- This part stands a hollow post on the cast foot of a table. The post holds the nut of a lifting screw.
- Datum: the casting's flat seat, on the post's axis.
- Casting: two 9 mm holes for M8 screws from below, 13 mm each side of the axis. The screws reach 10.4 mm above the seat.
- Post: steel tube, 45 mm outside, 39 mm bore. Its lower end stands 16 mm above the seat, and a 6.6 mm cross hole lies 10 mm above that end, square to the line of the two screws.
- The post must be able to lean slightly, to follow the screw.
- Loads: 860 N down; 270 N up when the table is lifted; 10.5 Nm of torque at the end stops.
- Room: a tube of 54 mm bore comes down round the post, to 17 mm above the seat.
- Indoors, hidden. 300 a year.

The post needs a flat shoulder to stand on and something inside it to stop it lifting and turning. Both are turned in one piece from 45 mm mild steel bar, then drilled, tapped and zinc plated.

The disc is 45 mm across and 16 mm thick, so it matches the post and stays 1 mm below the tube at its lowest. The spigot is 38.4 mm across and 20 mm long. Its 0.6 mm of play in the post's bore lets the post lean.

A 6 mm cross hole, 26 mm above the seat, takes a spring pin. The pin is tight here and loose in the post. At the stops it carries about 10,500/42 = 250 N at each side.

The two M8 threads are blind and 14 mm deep, more than the screws reach. Their drilled points end 4 mm below the pin's hole.

The part in FreeCAD (millimetres):

```python
"""Foot."""

import FreeCAD as App
import Part
from FreeCAD import Vector

CORE = {4: 3.3, 5: 4.2, 6: 5, 8: 6.8}  # tap drills
EDGE, TAP_ROOM, POINT = 0.5, 3, 0.3  # lead-in chamfers; drilled beyond a blind thread; a drill's point, as part of its diameter
POST_D = 45
FOOT_T = 16
FOOT_SCREW_X = 13
FOOT_TAP = 14
SPIGOT_D, SPIGOT_L, FOOT_PIN_D = 38.4, 20, 6  # the post can lean on its foot, and so finds the line of the screw
FOOT_SCREWS = [(i * FOOT_SCREW_X, 0) for i in (-1, 1)]


def turned(*corners):
    """Revolves a half section, given as (diameter, z), about Z."""
    points = [Vector(d / 2, 0, z) for d, z in corners]
    section = Part.Face(Part.makePolygon(points + points[:1]))
    return section.revolve(Vector(0, 0, 0), Vector(0, 0, 1), 360)


def tapped(d, depth):
    """The room of a blind thread from z = 0 up, with the tap drill's run-out and point."""
    return turned((0, 0), (d, 0), (d, depth), (CORE[d], depth), (CORE[d], depth + TAP_ROOM), (0, depth + TAP_ROOM + POINT * CORE[d]))


foot = turned(
    (0, 0),
    (POST_D, 0),
    (POST_D, FOOT_T),
    (SPIGOT_D, FOOT_T),
    (SPIGOT_D, FOOT_T + SPIGOT_L - EDGE),
    (SPIGOT_D - 2 * EDGE, FOOT_T + SPIGOT_L),
    (0, FOOT_T + SPIGOT_L),
)

pin = Part.makeCylinder(FOOT_PIN_D / 2, 2 * POST_D, Vector(0, -POST_D, FOOT_T + SPIGOT_L / 2), Vector(0, 1, 0))
foot = foot.cut(pin)

for x, y in FOOT_SCREWS:
    foot = foot.cut(tapped(8, FOOT_TAP).translated(Vector(x, y, 0)))

result = foot
Part.show(result)
```
